- Carries the gearmotor that drives a saw's carriage along a rack. Datum: the pinion's axis, x along the rack, y rearward.
- Gearmotor: stands on top, shaft down. Pilot 80, four M10 threads 18 deep on a 100 circle at 45 degrees.
- Saddle: its flat rear face is at y -159, with two M10 bolts at x ±185. A rib 90 wide stands 20 proud of it, and oil pipes pass at x ±56 and ±66, 10 off the face.
- Side plates: at x ±205, M8 screws at y -97 and 73.
- Two M12 switches at x ±152, y 58.
- Cable-chain arm below: M8 at x -185 and -145, y 110.
- M6 fixings: motor cover (±122, ±55), pinion guard (±55, 60), sensor box (-180, -127 and 3), oiler (171, -122 and 8).
- Rack force: up to 5 kN along x at y -30, and with it 1.8 kN rearward, since the teeth have 20 degree flanks.
- Room: to y 153. Wet surroundings.
- 120 a year.

The pinion must stand square to the rack and at the right depth in its teeth, so the edge that seats on the saddle has to agree with the gearbox's pilot bore and with the face round it. I make the shelf from 25 mm S235 plate, 410 x 287, and mill that edge, the bore and a seat round the bore in one set-up. The seat is 120 across and 0.3 deep, because the face under the gearbox sets the pinion's tilt, not the short pilot: a rolled face 0.2 out of true across the gearbox's 115 would tilt the pinion by 0.06 over its 34 mm width. Two plain 9 mm holes clamp the plate on the mill.

The thickness comes from the screws. The gearbox screws are sunk 11 from below, leaving 13.7 under their heads. The edges take M10 and M8 threads with at least 7.5 mm of steel on each side.

The rack pushes 129 behind the saddle: 5,000 x 0.129 = 645 N m. Over bolts 370 apart that is 1.74 kN each. The teeth also push the pinion rearward with 5,000 x tan 20 = 1,820 N, which adds 0.91 kN to each bolt. An M10 holds the 2.65 kN easily even without the side plates' help.

A notch 150 wide and 24 deep in the front edge passes the rib and the oil pipes. The small fittings screw into M6 threads in the plate, so none needs a nut underneath.

The model, in CadQuery:

```python
"""Shelf."""

import cadquery as cq

SIDES = (-1, 1)


def shifted(spots, dx=0, dy=0):
    return [(x + dx, y + dy) for x, y in spots]


PITCH = {4: 0.7, 5: 0.8, 6: 1, 8: 1.25, 10: 1.5, 12: 1.75, 16: 2, 20: 2.5}
TAP_DRILL = {4: 3.3, 5: 4.2, 6: 5, 8: 6.8, 10: 8.5, 12: 10.2, 16: 14, 20: 17.5}
CLEAR = {4: 4.5, 5: 5.5, 6: 6.6, 8: 9, 10: 11, 12: 13.5, 16: 17.5}  # ISO 273, medium
COUNTERBORE = {6: (11, 7), 8: (15, 9), 10: (18, 11)}  # diameter, depth
RAIL = {35: dict(w=34, h=29, waist=25, top=55, gap=7.5, block=(112, 70), steel=80, holes=50, deep=12),
        30: dict(w=28, h=26, waist=20.5, top=45, gap=6, block=(97, 60), steel=70, holes=40, deep=10)}  # ISO 12090
LEAD_IN = 0.8
SEAT = 1
LARGE = dict(body=115, pilot=80, circle=100, screw=10, deep=18, collar=35, neck=26, shaft=25, seat=33, keeper=(36, 10), gear=150, frame=130,
             motor=180)
PINION_GUARD = [(48, -22), (48, 48), (-48, 48), (-48, -22)]
SENSOR_HOLE = 12.5
PAD_SEAT = 18
PLATE = 25  # thickness of the shelf and of the saw's other main plates
BRIDGE_Y = 870
X_PINION_Y = 957
SADDLE_BACK = BRIDGE_Y - PAD_SEAT - RAIL[35]["top"] + SEAT
SADDLE_W = 410
SHELF_BACK = 1085
SHELF_SCREW_X = 185
WING_SCREW_Y = (860, 1030)
X_SENSOR_X, X_SENSOR_Y = 152, 1015
X_ARM_SCREWS = [(-185, 1067), (-145, 1067)]
SHELF_CLAMPS = [(185, 1067), (0, 850)]
COVER_FOOT, COVER_FOOT_X, COVER_FOOT_SCREWS = (24, 130, 4), 122, (-55, 55)
GUARD_FOOT_AT = PINION_GUARD[1][1] + COVER_FOOT[0] / 2
SHELF_NOTCH = (150, 24)  # width, depth; it passes the saddle's rib and the oil pipes
DRIVE_FACE = (120, 0.3)  # diameter, depth; the gearbox's seat, milled in one set-up with the bore and the front edge
SENSOR_BOX_AT = (-180, 895)
OILER_AT = (171, 900)
BOX_SCREWS = (-65, 65)
SHELF_FITTINGS = [(s * COVER_FOOT_X, X_PINION_Y + y) for s in SIDES
                  for y in COVER_FOOT_SCREWS] + [(x, y + v) for x, y in (SENSOR_BOX_AT, OILER_AT) for v in BOX_SCREWS]


def tapped(body, face, size, spots, depth):
    """Blind threads, with the tap drill three pitches deeper."""
    return (
        body.copyWorkplane(face)
        .pushPoints(spots).hole(size, depth)
        .pushPoints(spots).hole(TAP_DRILL[size], depth + 3 * PITCH[size])
    )


def bored(body, d, top):
    """An H7 bore with a lead-in on the top face."""
    return (
        body.copyWorkplane(cq.Workplane("XY", origin=(0, 0, top)))
        .pushPoints([(0, 0)])
        .cskHole(d, d + 2 * LEAD_IN, 90)
    )


def drive_seat(body, unit, t):
    """The pilot bore and screw holes for a gearmotor that stands on a plate."""
    underside = cq.Workplane(cq.Plane((0, 0, 0), xDir=(1, 0, 0), normal=(0, 0, -1)))
    return (
        bored(body, unit["pilot"], t)
        .copyWorkplane(underside)
        .polarArray(unit["circle"] / 2, 45, 360, 4)
        .cboreHole(CLEAR[unit["screw"]], *COUNTERBORE[unit["screw"]])
    )


own = lambda spots: shifted(spots, dy=-X_PINION_Y)
front, back = SADDLE_BACK - X_PINION_Y, SHELF_BACK - X_PINION_Y
top_face = cq.Workplane("XY", origin=(0, 0, PLATE))

notch = (
    cq.Workplane("XY", origin=(0, front, 0))
    .box(SHELF_NOTCH[0], 2 * SHELF_NOTCH[1], PLATE, centered=(True, True, False))
    .edges("|Z").fillet(8)
)
part = (
    cq.Workplane("XY", origin=(0, (front + back) / 2, 0))
    .box(SADDLE_W, back - front, PLATE, centered=(True, True, False))
    .cut(notch)
    .copyWorkplane(top_face)
    .pushPoints([(0, 0)]).hole(*DRIVE_FACE)
)
part = drive_seat(part, LARGE, PLATE - DRIVE_FACE[1])
part = (
    part.copyWorkplane(top_face)
    .pushPoints(own([(s * X_SENSOR_X, X_SENSOR_Y) for s in SIDES])).hole(SENSOR_HOLE)
    .pushPoints(own(X_ARM_SCREWS + SHELF_CLAMPS)).hole(CLEAR[8])
    .pushPoints(own(SHELF_FITTINGS) + [(x, GUARD_FOOT_AT) for x in COVER_FOOT_SCREWS]).hole(6)
)

front_face = cq.Workplane("XZ", origin=(0, front, PLATE / 2))
part = tapped(part, front_face, 10, [(s * SHELF_SCREW_X, 0) for s in SIDES], 23)
for s in SIDES:
    side_face = cq.Workplane(cq.Plane((s * SADDLE_W / 2, 0, PLATE / 2), xDir=(0, 1, 0), normal=(s, 0, 0)))
    part = tapped(part, side_face, 8, [(y - X_PINION_Y, 0) for y in WING_SCREW_Y], 15)

result = part
```
